- One side of a toy robot's pretend headset: an ear cover with an antenna and a dummy microphone boom that ends before the mouth.
- Datum: ear centre on the head's side; x outward, y back, z up, mm.
- Head: two 3.2 holes at y ±15.6, z 4. Its middle is at x −36, and its face there at y −33.
- Cap: a disc 24.6 across holds the cover on, seated at x 5.2. Its two hooks, 4.5 wide and 1.4 thick with 0.6 barbs, pass through to the head at y ±6.7, z 5, and must bend on the way.
- Height: nothing above z 54.
- Loads: 5 N from a finger at the boom's end. In a headfirst fall from 750 mm, the antenna lands first.
- 60,000 a year.

The antenna takes the first blow in a fall and the boom invites bending, so I choose polycarbonate over ABS and mould cup, antenna and boom in one piece.

The cup is 37 mm across and 7 mm high with a 1.7 mm wall. Two 3 mm pegs stop it turning. The cap sits in a 24.8 mm recess and clamps it, so the cup has no snaps of its own. Two slots give the cap's hooks room for their barbs.

The antenna is a blade 4 mm thick that ends 35.8 mm above the centre. The boom curves round the cheek to a point 36 mm ahead and 21.6 mm inward. It is 3.2 mm thick and about 5 mm high. Where it leaves the cup it falls at 39°, so square to its run it is only 4 mm high there. The finger's 5 N acts some 33 mm from the cup's edge: 165 N mm on 6.8 mm³, or about 24 MPa, under half of polycarbonate's yield of some 60 MPa.

The model, in FreeCAD:

```python
"""Left ear cup."""

import math
import FreeCAD as App
import Part
from FreeCAD import Vector

DRAFT = 1
PEG_D, PLAY = 3, 0.2  # locating pegs, and the play of moulded fits
EAR_R = 18.5
EAR_H = 7
CAP_R = 12.3
CAP_SEAT = 5.2
EAR_PEGS = [(-15.6, 4), (15.6, 4)]
HOOK_AT = (6.7, 5)
HOOK_W = 4.5
HOOK_T = 1.4
HOOK_BARB = 0.6
ANTENNA = [(-1, 15), (8.5, 35.8, 0.6), (13.5, 35.8, 1), (16.3, 32.5, 1), (12.5, 11)]  # y and z from the ear's centre
BOOM = [(2.3, -12, -9, 90), (2.3, -19.5, -15, 89), (2.3, -23, -17.2, 87), (2, -26.6, -18.4, 74), (0.9, -29.4, -19, 52), (-1.2, -31.3, -19.2, 30), (-4, -32.2, -19.3, 16), (-21.6, -36, -20.3, 13)]  # out, y, z, and the heading in plan
SIDE = App.Rotation(Vector(1, 1, 1), 120)  # sketches in y and z, extruded along +x


def lean(height, draft=DRAFT):
    return abs(height) * math.tan(math.radians(draft))


def outline(corners, grow=0):
    """A closed wire through corners (x, y) or (x, y, radius), offset outward by grow."""
    points = [Vector(c[0], c[1], 0) for c in corners]
    turn = math.copysign(1, sum(a.cross(b).z for a, b in zip(points, points[1:] + points[:1])))
    runs = []
    for i, p in enumerate(points):
        a = (p - points[i - 1]).normalize()
        b = (points[(i + 1) % len(points)] - p).normalize()
        p = p + (a + b).cross(Vector(0, 0, turn)) * (grow / (1 + a.dot(b)))
        if len(corners[i]) > 2:
            r = max(corners[i][2] + grow * turn * math.copysign(1, a.cross(b).z), 0.2)
            half = math.acos(a.dot(b)) / 2
            reach = r * math.tan(half)
            runs.append((p - a * reach, p + (b - a).normalize() * (r * (1 / math.cos(half) - 1)), p + b * reach))
        else:
            runs.append((p,))
    edges = []
    for run, after in zip(runs, runs[1:] + runs[:1]):
        if len(run) > 1:
            edges.append(Part.Arc(*run).toShape())
        edges.append(Part.makeLine(run[-1], after[0]))
    return Part.Wire(edges)


def lofted(sections):
    """A solid through (height, wire) sections."""
    wires = [wire.transformed(App.Placement(Vector(h, 0, 0), SIDE).toMatrix()) for h, wire in sections]
    return Part.makeLoft(wires, True, True)


def turned(corners, at=(0, 0), start=0):
    """A section of (radius, height) corners, revolved about +x with its seam at the angle start."""
    face = Part.Face(outline([(c[1], c[0], *c[2:]) for c in corners]))
    solid = face.revolve(Vector(0, 0, 0), Vector(1, 0, 0), 360)
    solid.rotate(Vector(0, 0, 0), Vector(1, 0, 0), start)
    solid.translate(Vector(0, *at))
    return solid


def post(at, d, z0, z1, draft=0, start=0):
    """A round post or hole, d across at z0."""
    return turned([(0, z0), (d / 2, z0), (d / 2 - lean(z1 - z0, draft), z1), (0, z1)], at, start)


def peg(at, d, z0, z1):
    """A post with a lead-in chamfer at z1."""
    return turned([(0, z0), (d / 2, z0), (d / 2, z1 - math.copysign(0.5, z1 - z0)), (d / 2 - 0.35, z1), (0, z1)], at)


def hook_slots(beyond, x0, x1):
    """Ways for an ear cap's hooks, with room to bend."""
    (y, up), width = HOOK_AT, HOOK_W + PLAY
    inner = y - HOOK_T - HOOK_BARB - 0.3
    slot = Part.makeBox(x1 - x0, y + beyond - inner, width, Vector(x0, inner, up - width / 2))
    return [slot, slot.mirror(Vector(0, 0, 0), Vector(0, 1, 0))]


def ear_form(inset=0):
    """About the ear's centre, the axis along +x from the side of the head."""
    start = 10  # the seam runs into a peg's post
    if not inset:
        return turned([(0, 0), (EAR_R, 0), (EAR_R - 0.2, EAR_H - 1.3, 3), (CAP_R + 0.8, EAR_H), (0, EAR_H)], start=start)
    return turned([(0, -1), (EAR_R - inset, -1), (EAR_R - inset - 0.2, EAR_H - 1.2 - inset, 1.5), (CAP_R + inset, EAR_H - 0.3 - inset), (CAP_R + inset - 0.1, CAP_SEAT - inset), (0, CAP_SEAT - inset)], start=start)


def ear_cup(*fittings):
    cup = ear_form().fuse(list(fittings)).removeSplitter()
    cup = cup.cut(ear_form(1.7))
    cup = cup.cut(post((0, 0), 2 * CAP_R + PLAY, CAP_SEAT, EAR_H + 1))
    studs = []
    for at in EAR_PEGS:
        outward = 0 if at[0] > 0 else 180
        studs.append(post(at, 3.6, 0, EAR_H, -DRAFT, outward).common(ear_form(0.5)))
        studs.append(peg(at, PEG_D, 1, -2.4))
    cup = cup.fuse(studs).removeSplitter()
    return cup.cut(hook_slots(HOOK_BARB + PLAY, 2, EAR_H)).removeSplitter()


def make_left_ear_cup():
    section = outline([(-1.25, -3), (1.95, -2.1), (1.95, 2.1), (-1.25, 3)])
    stations = []
    for x, y, z, heading in BOOM:
        facing = App.Rotation(Vector(0, 0, 1), heading - 90) * App.Rotation(Vector(1, 0, 0), 90)
        stations.append(section.transformed(App.Placement(Vector(x, y, z), facing).toMatrix()))
    boom = Part.makeLoft(stations, True, True)
    antenna = lofted([(0.2, outline(ANTENNA)), (3.4, outline(ANTENNA, -0.1)), (4.2, outline(ANTENNA, -0.7))])
    return ear_cup(antenna, boom)


result = make_left_ear_cup()
Part.show(result)
```
